A robot's wrist is kept upright by a linkage, and this rod is its long member, with 1,025 mm between pivots and up to 12 kN of push or pull in an emergency stop. At each end it turns on a 25 mm pin through two taper roller bearings of 25 × 47 × 15, with a 30 × 47 × 7 lip seal outside each. From the rod's middle plane, the lever that holds the pin has its face at 32 mm, on one side at the first pivot and on the other side at the second, and the pin's head starts at 30 mm on the opposite side; the rod hangs in the open in a dusty hall, and 300 are made a year.

For a long rod that is also pushed, buckling matters before stress. The shank is 38 mm deep and 30 mm thick. As a pinned strut it buckles at about π² × 170,000 × 77,000 / 1,025² = 120 kN, ten times the load. The mean stress stays near 13 MPa, even beside the tooling holes.

Ductile iron, sand cast, gives shank and eyes in one piece. The body is drafted 1.5° both ways from a parting line in its middle plane, so it needs no core.

The eyes are 58 mm wide, which leaves 1 mm to the pin's head and 3 mm to the lever. They are 72 mm across, so 12.5 mm of iron stands round the bearings. Each is bored from both sides to a 41 mm shoulder that backs the outer rings. An 8 mm hole, 70 mm from each pivot, locates the casting for boring.

CAD program (build123d, mm):

```python
"""Front rod."""

import functools
import math
from collections import namedtuple
from build123d import *

ARM_L = 945
FOREARM_L = 1025
DRAFT = 1.5
LEAD_IN = 1
N7 = 0.035
G14 = 13.16  # pipe thread G1/4
DATUM_D = 8  # reamed, for the fitted screws that hold and locate the casting
PITCH = {3: 0.5, 4: 0.7, 5: 0.8, 6: 1, 8: 1.25, 10: 1.5, 12: 1.75, G14: 1.337, 16: 2, 20: 2.5}
TAP_DRILL = {3: 2.5, 4: 3.3, 5: 4.2, 6: 5, 8: 6.8, 10: 8.5, 12: 10.2, G14: 11.8, 16: 14, 20: 17.5}
CLEAR = {3: 3.4, 4: 4.5, 5: 5.5, 6: 6.6, 8: 9, 10: 11, 12: 13.5, 16: 17.5, 20: 22}
COUNTERBORE = {5: 10, 6: 11, 8: 14.5, 10: 18, 12: 20, 16: 26}
COUNTERSINK = {10: (22.4, 6, 0.3)}  # ISO 10642: head, key, and how far it lies below the face
DOWN = (Align.CENTER, Align.CENTER, Align.MAX)
Pad = namedtuple("Pad", "plane d height flare", defaults=[2])  # a round cast boss, faced
Seat = namedtuple("Seat", "plane steps")  # a stepped bore: (diameter, depth) from its mouth inward
Holes = namedtuple("Holes", "plane spots kind size depth sink", defaults=[0])  # tap, tap through, clear (sink: counterbore), countersunk, drill, ream


def polar(radius, angle):
    return radius * math.cos(math.radians(angle)), radius * math.sin(math.radians(angle))


def top(z, x=0, y=0):
    return Plane((x, y, z), (1, 0, 0), (0, 0, 1))


def under(z, x=0, y=0):
    return Plane((x, y, z), (1, 0, 0), (0, 0, -1))


def sides(z, x=0, y=0):
    return [top(z, x, y), under(-z, x, y)]


Taper = namedtuple("Taper", "bore od t b cup roller count angle lean apex s shoulder abutment land seal half")
ROD_BEARING = Taper(25, 47, 15, 15, 11.5, 5.2, 19, 16, 14, -65.2, 74.4, 41, 30, 30, 7, 29)  # 32005
SEAL_SINK = 1
SEAL_GAP = 1
TAPER_EXCESS = 0.25


def cone_back(b):
    return b.half - SEAL_SINK - b.seal - SEAL_GAP


def cup_back(b):
    return cone_back(b) - b.t - TAPER_EXCESS


def eye_seats(b, x=0, y=0, mid=0):
    """An eye bored from both sides for two cups and two seals."""
    steps = [(b.od - N7, b.half - cup_back(b)), (b.shoulder, b.half)]
    return [Seat(top(mid + b.half, x, y), steps), Seat(under(mid - b.half, x, y), steps)]


def tooling(planes, spots, depth):
    """Holes by which fitted screws hold and locate a casting, so that all its set-ups share one datum"""
    return [Holes(plane, spots, "ream through", DATUM_D, depth) for plane in planes]


LINK_EYE_R, LINK_DEPTH, LINK_HALF = 37, 19, 15


def link_tooling(length):
    return tooling([top(LINK_HALF)], [(70, 0), (length - 70, 0)], 2 * LINK_HALF)


def link_features(length):
    return [Pad(p, 2 * LINK_EYE_R - 2, ROD_BEARING.half) for x in (0, length) for p in sides(ROD_BEARING.half, x)], eye_seats(ROD_BEARING) + eye_seats(ROD_BEARING, length)


def belt(circles, inset=0):
    """The face inside a taut line laid anticlockwise round circles (x, y, radius); a negative radius is a hollow."""
    circles = [(x, y, r - inset) for x, y, r in circles]
    spans = []
    for (x0, y0, r0), (x1, y1, r1) in zip(circles, circles[1:] + circles[:1]):
        a = math.degrees(math.atan2(y1 - y0, x1 - x0) - math.acos((r0 - r1) / math.hypot(x1 - x0, y1 - y0)))
        spans.append((Vector(x0, y0) + polar(r0, a), Vector(x1, y1) + polar(r1, a)))
    return Face(Wire([edge for (a, b), (c, _) in zip(spans, spans[1:] + spans[:1]) for edge in (Edge.make_line(a, b), Edge.make_tangent_arc(b, (b - a).normalized(), c))]))


def slab(outline, half, edge=0, plan=None, inset=0):
    """A cast body drafted both ways from its parting at z = 0, trimmed to its plan (x, z), with rounded edges."""
    with BuildPart() as body:
        extrude(belt(outline), amount=half, taper=DRAFT)
        mirror(about=Plane.XY)
        if plan:
            extrude(Plane.XZ * belt(plan, inset), amount=ARM_L, both=True, mode=Mode.INTERSECT)
        if edge:
            rim = [f for f in body.faces() if abs(f.normal_at().Z) < 0.05]
            fillet([e for f in rim for e in f.edges() if abs((e @ 0.5).Z) > 1 and abs((e % 0.5).Z) < 0.9], edge)
    return body.part


def half(*points):
    return Plane.XZ * Face(Wire.make_polygon(points))


def raise_pads(pads, stock=0):
    for pad in pads:
        slope = math.tan(math.radians(pad.flare))
        with Locations(pad.plane.offset(stock)):
            Cone(pad.d / 2 + pad.height * slope, pad.d / 2 - stock * slope, pad.height + stock, align=DOWN)


def bore(*seats):
    for seat in seats:
        mouth, floors = seat.steps[0][0] / 2, [0] + [depth for _, depth in seat.steps]
        steps = [(d / 2, -z) for k, (d, _) in enumerate(seat.steps) for z in floors[k:k + 2]]
        profile = half((0, 0), (mouth + LEAD_IN, 0), (mouth, -LEAD_IN), *steps[1:], (0, -floors[-1]))
        revolve(seat.plane * profile, Axis(seat.plane.origin, seat.plane.z_dir), mode=Mode.SUBTRACT)


def ream_drill(d):
    return round(d, 1) - (0.2 if d <= 13 else 0.5)


def hole_steps(holes):
    """Diameters and depths of a hole; a blind thread is drilled three pitches deeper."""
    if holes.kind == "tap":
        return [(holes.size, holes.depth), (TAP_DRILL[holes.size], holes.depth + 3 * PITCH[holes.size])]
    if holes.kind == "ream":
        return [(holes.size, holes.depth), (ream_drill(holes.size), holes.depth + 1)]
    if holes.kind in ("clear", "countersunk"):
        return [(CLEAR[holes.size], holes.depth + 0.5)] + ([(COUNTERBORE[holes.size], holes.sink)] if holes.sink else [])
    return [(holes.size, holes.depth + 0.5 * holes.kind.endswith("through"))]


def drill(*sets):
    for holes in sets:
        for d, depth in hole_steps(holes):
            with Locations(*places(holes, holes.sink)):
                Cylinder(d / 2, depth, align=DOWN, mode=Mode.SUBTRACT)
        if holes.kind == "countersunk":
            r = countersink(holes.size) / 2
            with Locations(*places(holes)):
                Cone(1, r, r - 1, align=DOWN, mode=Mode.SUBTRACT)


def countersink(m):
    head, _, deep = COUNTERSINK[m]
    return head + 2 * deep


def places(holes, lift=0):
    """Where each screw of a set of holes bears."""
    return [holes.plane.location * Pos(*spot, lift - holes.sink) for spot in holes.spots]


@functools.cache
def link_casting(length, stock=0):
    neck = [(95, -LINK_DEPTH - 200, -200), (length - 95, -LINK_DEPTH - 200, -200)]
    with BuildPart() as link:
        add(slab([(0, 0, LINK_EYE_R - 3), *neck, (length, 0, LINK_EYE_R - 3), *[(x, -y, r) for x, y, r in reversed(neck)]], LINK_HALF, 7))
        raise_pads(link_features(length)[0], stock)
    return link.part


length = FOREARM_L

with BuildPart() as rod:
    add(link_casting(length))
    bore(*link_features(length)[1])
    drill(*link_tooling(length))

result = rod.part
```
